- Covers a cart's flank round one wheel and carries an emergency stop button. Each cart needs a left and a right one, mirror images.
- Datum: cart middle x = 0, floor z = 0.
- Neighbours: a door edge at x = 444, a corner skirt from x = 1,478, the deck's top at z = 527.
- Behind it is a steel frame plate with M6 threads at x = 480, 700 and 1,450, each at z = 130 and 485.
- The wheel's centre is at (1,000, 225). Its side plate, 432 mm across, lies level with the skirt and can rise 15 mm. The whole wheel, 450 mm across, must come out sideways with the skirt on.
- Stop button: 22 mm barrel at (1,385, 405), with open space behind.
- Factory use with knocks from pallets; 48 a year.

The mirror images decide the shape. A flat sheet without bends can be turned over, so one laser-cut piece serves both sides, and powder coat covers both faces. I use 3 mm S235, held at six points through 6.6 mm holes.

The wheel arch is 500 mm wide with its crown at z = 475. That leaves 25 mm all round when the 450 mm wheel is drawn out. With the wheel 15 mm up, its side plate reaches z = 456, which still leaves 19 mm. A strip 52 mm high remains above the crown and joins the two halves of the skirt.

The sheet runs from x = 450 to 1,477, which leaves 6 mm to the door and a 1 mm seam at the corner. The lower edge is at z = 90, and the arch's bottom corners are rounded to 3 mm. The button's hole is 22.5 mm.

The part in build123d (millimetres):

```python
"""Far side skirt, drawn lying flat: x from the cart's middle, y up from the floor (the brief's z), z through the sheet."""

from build123d import *

LENGTH = 3000
HEIGHT = 530
WHEELBASE, WHEEL_R = 2000, 225
MAT_T = 3
SKIRT_T, SKIRT_BOTTOM, SEAM = 3, 90, 1
DECK_TOP = HEIGHT - MAT_T
ARCH_R = 250
BAY_HALF = 450
CORNER_RETURN = 22
SKIRT_SCREWS = [(x, z) for x in (480, 700, 1450) for z in (130, 485)]
FAR_STOP_Z = 405  # a stop button at each end of the far side
LAMP_WAY_X = 1385
BUTTON_HOLE = 22.5
CLEAR = {3: 3.4, 4: 4.5, 5: 5.5, 6: 6.6, 8: 9, 10: 11, 12: 13.5, 14: 15.5, 16: 17.5}


def span(x0, x1, y0, y1, corner=0, mode=Mode.ADD):
    """A rectangle between two x and two y, in the open sketch."""
    with Locations(((x0 + x1) / 2, (y0 + y1) / 2)):
        if corner:
            RectangleRounded(abs(x1 - x0), abs(y1 - y0), corner, mode=mode)
        else:
            Rectangle(abs(x1 - x0), abs(y1 - y0), mode=mode)


def holes(places, d):
    """Round holes in the open sketch."""
    with Locations(*places):
        Circle(d / 2, mode=Mode.SUBTRACT)


stop_button = True

with BuildPart() as skirt:
    with BuildSketch() as face:
        span(BAY_HALF, LENGTH / 2 - CORNER_RETURN - SEAM, SKIRT_BOTTOM, DECK_TOP, 1)
        span(WHEELBASE / 2 - ARCH_R, WHEELBASE / 2 + ARCH_R, 0, WHEEL_R, mode=Mode.SUBTRACT)
        holes([(WHEELBASE / 2, WHEEL_R)], 2 * ARCH_R)
        fillet([v for v in face.vertices() if v.Y < SKIRT_BOTTOM + 0.01 and abs(v.X - WHEELBASE / 2) < ARCH_R + 1], 3)
        holes(SKIRT_SCREWS, CLEAR[6])
        if stop_button:
            holes([(LAMP_WAY_X, FAR_STOP_Z)], BUTTON_HOLE)
    extrude(amount=SKIRT_T)

result = skirt.part
```
